Each side of a small electric trolley has a chain case with a flat outer wall and a removable lid, 28.5 mm apart. Design the edge that closes the gap and comes away with the lid. Ten a year.

Datum: the floor under the front axle, x rearward, z up. The lid's corners, with their radii, are (-46, 146) R8, (-46, 54) R45, (80, 54) R25, (112, 106) R10, (193, 106) R10, (225, 54) R25, (351, 54) R8, and (351, 146). The chain reaches 40.6 mm from the axles at (0, 100) and (305, 100). It leaves upward behind x = 199, where a motor plate's lower edge lies at z = 142. The lid seats on pillars that stand on the outer wall. There is no load but knocks, in dry rooms.

The edge follows a curved outline with an arch in it, so it can't be folded up from the lid on a brake. I make it from separate 5052-H32 strip, 1.5 mm thick, bent on the bar bender. The tightest bend has an inner radius of 6.5 mm, over four thicknesses, which this alloy takes easily.

The strip's outer face is flush with the lid's edge. Its inner face is then 44.5 mm from the axles, which leaves 3.9 mm to the chain.

It is 28 mm wide in a gap of 28.5. The lid therefore seats on its pillars and not on the rim. The strip's other edge stands on the lid, which is of the same 1.5 mm alloy, and is TIG-welded to it with short fillets inside the loop, so that the two come off together.

The loop stays open at the top rear, where the chain goes up to the motor. One end stops at x = 198.5 and the other at z = 141.5, each 0.5 mm short of the motor plate.

The model, in CadQuery:

```python
"""Chain rim. x and y here are the brief's x and z, from the same datum; z here runs across the trolley, over the rim's width."""

import cadquery as cq

CHASSIS_TUBE = (30, 30, 2)
THIN = 1.5
WHEEL_D = 200
WHEELBASE = 305
AXLE_Z = WHEEL_D / 2
CASE_STANDOFF = (7.1, 30)
RIM_WIDE = 28
CASE_IN = CASE_STANDOFF[1] - THIN
MOTOR_AT = (272, 250)
CASE_R = 46
ARCH = (80, 112)
ARCH_Z = 106
PLATE_Z = 142
GUARD_FOOT = 73
TRAY_TUBE_X, TRAY_TUBE_Z = 390, 160
TRAY_Z = TRAY_TUBE_Z + CHASSIS_TUBE[1] / 2


def block(x0, x1, y0, y1, z0, z1):
    return cq.Workplane("XY").box(x1 - x0, y1 - y0, z1 - z0, centered=False).translate((x0, y0, z0))


def prism(corners, height):
    """A solid on the outline through corners (x, y) or (x, y, radius)."""
    body = cq.Workplane("XY").polyline([c[:2] for c in corners]).close().extrude(height)
    for c in corners:
        if len(c) > 2:
            corner = cq.selectors.NearestToPointSelector((c[0], c[1], height / 2))
            body = body.edges("|Z").edges(corner).fillet(c[2])
    return body


def case_corners():
    """The chain case's outline, anticlockwise from the upper front corner; its arch clears the edge of a step that the trolley climbs."""
    low, top, (foot, crown) = AXLE_Z - CASE_R, AXLE_Z + CASE_R, ARCH
    return [(-CASE_R, top, 8), (-CASE_R, low, 45), (foot, low, 25), (crown, ARCH_Z, 10), (WHEELBASE - crown, ARCH_Z, 10), (WHEELBASE - foot, low, 25), (WHEELBASE + CASE_R, low, 8), (WHEELBASE + CASE_R, top)]


PLATE_NOTCH = (MOTOR_AT[0] - GUARD_FOOT - 0.5, PLATE_Z - 0.5)  # lid and rim end at the motor plate

result = (
    prism(case_corners(), RIM_WIDE)
    .faces("|Z")
    .shell(-THIN)
    .cut(block(PLATE_NOTCH[0], TRAY_TUBE_X, PLATE_NOTCH[1], TRAY_Z, 0, CASE_IN))
)
```
